- Balances an orbiting table; turns with the motor shaft at up to 1500 rpm.
- Datum: shaft axis, at the face the weight sits on. The table's throw points to +y.
- Needed: 2,700 to 2,760 g·mm toward -y.
- It sits on a ring, Ø20 outside, centred at y 1.5, and must press on the whole of it: the ring clamps a bearing.
- Two M3 threads below at x ±3.9, y 5.8; screw heads are 1.65 mm high.
- The Ø8 shaft ends 3.5 mm above the datum face.
- Room: 65 mm radius; a fixed roof 6.7 mm above the datum face, to be cleared by 1.8 mm, heads included.
- Indoors, under a cover. 1,500 a year.

Height is scarce and radius is not, so the weight is a flat half disc. With 1.65 mm for the screw heads and 1.8 for clearance, 3.2 mm remain; 3.04 mm plate fits and leaves 2.0 mm to the roof. In mild steel a half disc of 56 mm radius gives 2/3 x 56³ x 3.04 x 0.00785 = 2,790 g·mm.

The half disc alone would end at the shaft and miss half of the ring. A neck 38 mm wide reaches 12 mm to the other side, past the ring's edge at 11.5, and holds both screws. It costs 65 g·mm, which leaves 2,730, in the middle of the range.

The shaft passes through an 8.3 mm hole, and the screws through 3.4 mm holes. Everything is one laser outline without bends, so the balance depends only on plate thickness and a cut path. Thickness is the weak spot: the range allows 0.03 mm either way, while ordinary plate can be 0.2 mm off, which is 180 g·mm. With a fixed radius, the part could thus miss the range by 150 g·mm. So the model sets the disc's radius to the plate: 0.6 mm more for each 0.1 mm that the plate is thinner than 3.04, and as much less if it is thicker. For plate of 2.8 to 3.2 mm the radius runs from 57.4 to 55.0 mm, well inside the 65 mm of room, and the balance stays between 2,720 and 2,730 g·mm. Before cutting, measure each sheet across both ends and enter its thickness as WEIGHT_T. Where it varies by more than 0.02 mm either way, cut the sheet in strips, each to its own radius. Plate over 3.2 mm takes too much of the height and can't be used. Inner corners are rounded by 3 mm, and zinc plating keeps rust off.

The model, in OpenSCAD:

```openscad
// Counterweight, opposite the table's throw. It outweighs the loaded table; a second, smaller weight lower on the shaft takes back the surplus.

$fn = 360;

M3_CLEAR = 3.4;
THROW = 1.5;
SHAFT_D = 8;
TOP_SCREWS = [3.9, 4.3];
WEIGHT_T = 3.04; // the plate as measured before cutting, 3.2 at most
WEIGHT_R = 56 + 6 * (3.04 - WEIGHT_T); // thinner plate needs a larger disc for the same balance
WEIGHT_NECK = [38, 12];
TOP_HOLES = [for (i = [-1, 1]) [i * TOP_SCREWS[0], TOP_SCREWS[1]]];

eps = 0.01;

// Half a disc on that side of the motor shaft.
module weight_blank(radius, side) {
    fillet = 3;
    difference() {
        // inner corners, then outer corners
        offset(r = -fillet) offset(delta = fillet)
        offset(r = fillet) offset(delta = -fillet)
        union() {
            intersection() {
                circle(radius);
                translate([-radius, side < 0 ? -radius : 0])
                    square([2 * radius, radius]);
            }
            // the neck, reaching as far into the disc as out of it
            square([WEIGHT_NECK[0], 2 * WEIGHT_NECK[1]], center = true);
        }
        circle(SHAFT_D / 2 + 0.15);
    }
}

radius = WEIGHT_R;
side = -1;
screws = TOP_HOLES;

difference() {
    linear_extrude(WEIGHT_T) weight_blank(radius, side);
    translate([0, THROW, -eps])
        for (p = screws)
            translate(p) cylinder(d = M3_CLEAR, h = WEIGHT_T + 2 * eps);
}
```
